Two wires leave a forearm housing 12.6 mm apart and cross a glove's knit cuff about 25 mm further on, where one piece must gather and hold both. Datum: the middle of the piece's contact with the knit, Y toward the hand.

- Wires: 0.5 mm thick, sliding along Y under up to 14 N each, at least 8 mm apart and 2 to 3 mm above the knit. They may arrive up to 40° off line.
- Each wire carries a bead 1.3 mm thick and 2.6 mm long, which must pass through.
- The knit has a radius of about 60 mm across the wires, and gives.
- Together the wires load the piece with 18 N, upward and sideways.
- A sleeve rubs over its top and its forearm side: no thread may lie there.
- Free space on the cuff: 18 mm across and 8 mm along.

One per glove, 20 gloves a year.

A sleeve would fray any stitch on top, so the way of sewing comes first. Two 1.3 mm holes start in the face toward the hand, 3.7 mm up, and slant down at 37° to the underside. The thread is hidden from above and from the forearm side.

Both holes sit between the wires. Bores 9 mm apart leave about 1 mm of wall between each stitch hole and the nearest bore's mouth. The bores are 1.7 mm, for the bead, and open on a 3.5 mm radius to 3.4 mm. That curve turns through about 41°, hardly 1° more than the 40° at which a wire may arrive.

The block is 16.5 mm wide, 6.5 mm long and 5.5 mm high, with sloping sides and rounded upper edges that let cloth slide over. Its underside, with a radius of 36 mm, is rounder than the cuff, so its two sides press about 0.4 mm into the knit, which gives.

It is filament-printed in PETG, solid and standing on its end, so the wire bores grow upright. All holes are drilled to size afterwards.

The part in CadQuery (millimetres):

```python
"""Cuff block."""

import math
import cadquery as cq

BEAD_D = 1.3
BLOCK = (16.5, 6.5, 5.5, 2.5, 36.0, 9.0)  # width, length, height above the knit, how far each side slopes in, radius of the underside, distance between the two wire bores
STITCH_D = 1.3
WIRE_BORE = 1.0
BEAD_BORE = BEAD_D + 0.4
BORE_D = {"Finger guide": WIRE_BORE, "Hand guide": BEAD_BORE, "Cuff guide": BEAD_BORE, "Cuff block": BEAD_BORE}  # no bead gets as far as a finger
BORE_Z = {"Finger guide": 1.6, "Hand guide": 1.9, "Cuff guide": 3.0, "Cuff block": 2.2}
FLARE_R, MOUTH_D = 3.5, {"Finger guide": 2.1, "Hand guide": 2.7, "Cuff guide": 4.2, "Cuff block": 3.4}  # a bore opens like a bell at both ends
BLOCK_R, BLOCK_EDGE_R = 1.2, 0.6
BLOCK_STITCH_X, BLOCK_STITCH_Z, BLOCK_STITCH_SLOPE = 1.2, 3.7, 37.0


def flare_length(kind):
    return math.sqrt(FLARE_R ** 2 - (FLARE_R - (MOUTH_D[kind] - BORE_D[kind]) / 2) ** 2)


def wire_bore(kind, length, x=0.0):
    """A short throat between two bells, so that the wire slides over a curve and meets no edge."""
    r, mouth, end = BORE_D[kind] / 2, MOUTH_D[kind] / 2, length / 2
    throat = end - flare_length(kind)
    return (
        cq.Workplane("XY")
        .lineTo(r, 0)
        .lineTo(r, throat)
        .tangentArcPoint((mouth, end), relative=False)
        .lineTo(0, end)
        .close()
        .revolve(360, (0, 0, 0), (0, 1, 0))
        .mirror("XZ", union=True)
        .translate((x, 0, BORE_Z[kind]))
    )


def block_stitches(length):
    """The cuff block's stitch holes, with Z out of their mouths."""
    return (
        cq.Workplane("XY", origin=(0, length / 2, BLOCK_STITCH_Z))
        .transformed(rotate=(BLOCK_STITCH_SLOPE - 90, 0, 0))
        .workplane(offset=-10)
        .pushPoints([(side * BLOCK_STITCH_X, 0) for side in (-1, 1)])
        .circle(STITCH_D / 2)
        .extrude(11)
    )


width, length, crown, slope, under, apart = BLOCK
foot = math.sqrt(under ** 2 - (width / 2) ** 2) - under

result = (
    cq.Workplane("XZ")
    .moveTo(-width / 2, foot)
    .threePointArc((0, 0), (width / 2, foot))
    .lineTo(width / 2 - slope, crown)
    .lineTo(slope - width / 2, crown)
    .close()
    .extrude(length / 2, both=True)
    .edges("|Y").edges(">Z").fillet(BLOCK_R)
    .faces("|Y").edges("not <Z").fillet(BLOCK_EDGE_R)
)
for side in (-1, 1):
    result = result.cut(wire_bore("Cuff block", length, side * apart / 2))
result = result.cut(block_stitches(length))
```
